In a two-stage planetary gearbox, this carrier collects the torque of the first stage's planets and hands it to the second stage's sun. That is 4.4 N m, both ways, at up to 2,100 rpm, in grease.

Three planets run on hardened 4 mm pins, 12 mm long, evenly spaced at 8.7 mm from the axis. The planets are 6 mm wide and lie behind the carrier. The sun points forward and must turn with the carrier. Its rear 6 mm has ten 20 degree teeth of module 0.6, shift +0.4, thinned by 0.03 mm for backlash and topped to 7.0 mm, and ends in a shoulder.

The carrier runs inside a ring gear with 27.4 mm across its tooth tips. It has no bearing, as the planets centre it. There is 6.4 mm between the two sets of planets, and it may rub lightly on either. Yearly quantity: 4,000.

A plain disc does this job: 26.8 mm across, 0.3 mm clear of the ring gear's teeth all round, and 6 mm thick, which leaves 0.2 mm to the planets on each side.

The load is light. Each pin sees 4,400 / (3 × 8.7) = 170 N. What matters is that the pins stand square and evenly spaced, so their holes are drilled in one set-up and honed. They are 3.98 mm, a 0.02 mm press, and half of each pin sits in the disc.

The sun's own teeth serve as its spline. I broach a matching ten-tooth hole, 0.03 mm tight on the flanks and tips, so the sun needs no key. At least 3.2 mm of metal remains between this hole and the pins. 42CrMo4 is tough enough for the presses, and nitriding hardens the faces that rub without the distortion of a quench.

CAD program (build123d, mm):

```python
"""First carrier."""

from collections import namedtuple
from math import acos, cos, pi, radians, sin, tan
from build123d import *

Stage = namedtuple("Stage", "planet_w pin_d carrier_t")
TIGHT = 0.03
PIN_FIT = 0.02
MODULE, SUN_TEETH, PLANET_TEETH, RING_TEETH, PLANETS, BACKLASH = 0.6, 10, 18, 47, 3, 0.03
SUN_SHIFT = 0.4
ORBIT = MODULE * (RING_TEETH - PLANET_TEETH) / 2
STAGES = FIRST, SECOND = Stage(6, 4, 6), Stage(11, 5, 7)
CARRIER_D, SPLINE_D, SPLINE_BORE, SUN_TURN = 26.8, 7, 5.7, 180 / SUN_TEETH


def rod(d, start, end, edge=0.3):
    """The outline of a plain round with broken edges."""
    return [(d - 2 * edge, start), (d, start + edge), (d, end - edge), (d - 2 * edge, end)]


def half_section(outline):
    """What lies between a turned outline and its axis."""
    rows = [(0, outline[0][1]), *outline, (0, outline[-1][1]), (0, outline[0][1])]
    with BuildSketch(Plane.XZ) as section:
        with BuildLine():
            for (d0, z0, *_), (d1, z1, *radius) in zip(rows, rows[1:]):
                if radius:
                    RadiusArc((d0 / 2, z0), (d1 / 2, z1), -radius[0])
                elif (d0, z0) != (d1, z1):
                    Line((d0 / 2, z0), (d1 / 2, z1))
        make_face()
    return section.sketch


def turn(outline, mode=Mode.ADD, at=Location()):
    revolve(at * half_section(outline), Axis.Z.located(at), mode=mode)


def gear_outline(teeth, shift, thinning=BACKLASH, tip_d=None, root_d=None):
    """Involute teeth, one of them on +x."""
    pressure = radians(20)
    tip = (tip_d or MODULE * (teeth + 2 + 2 * shift)) / 2
    root = (root_d or MODULE * (teeth - 2.5 + 2 * shift)) / 2
    base = MODULE * teeth / 2 * cos(pressure)
    heel = root + 0.3 * MODULE if root < base else root  # where the root's rounding begins
    half_at_base = (pi / 2 + 2 * shift * tan(pressure) - thinning / MODULE) / teeth + tan(pressure) - pressure
    radii = [max(root, base) + (tip - max(root, base)) * k / 4 for k in range(5)]
    flank = [(r, half_at_base - tan(acos(base / r)) + acos(base / r)) for r in radii]
    with BuildSketch() as sketch:
        with BuildLine():
            for k in range(teeth):
                def point(r, angle):
                    return r * cos(2 * pi * k / teeth + angle), r * sin(2 * pi * k / teeth + angle)
                foot, top = flank[0][1], flank[-1][1]
                for side in (-1, 1):
                    Spline([point(r, side * angle) for r, angle in flank])
                    if root < base:
                        Line(point(heel, side * foot), point(base, side * foot))
                ThreePointArc(point(tip, -top), point(tip, 0), point(tip, top))
                ThreePointArc(point(heel, foot), point(root, pi / teeth), point(heel, 2 * pi / teeth - foot))
        make_face()
    return sketch.sketch


def sun_socket():
    return gear_outline(SUN_TEETH, SUN_SHIFT, BACKLASH + TIGHT, SPLINE_D - TIGHT, SPLINE_BORE)


def carrier_disc(stage, first_pin):
    """Its pins are pressed in flush, against a flat anvil."""
    turn(rod(CARRIER_D, 0, stage.carrier_t))
    with PolarLocations(ORBIT, PLANETS, first_pin):
        Hole((stage.pin_d - PIN_FIT) / 2)


with BuildPart() as carrier:
    carrier_disc(FIRST, -SUN_TURN)
    extrude(sun_socket(), FIRST.carrier_t, mode=Mode.SUBTRACT)

result = carrier.part
```
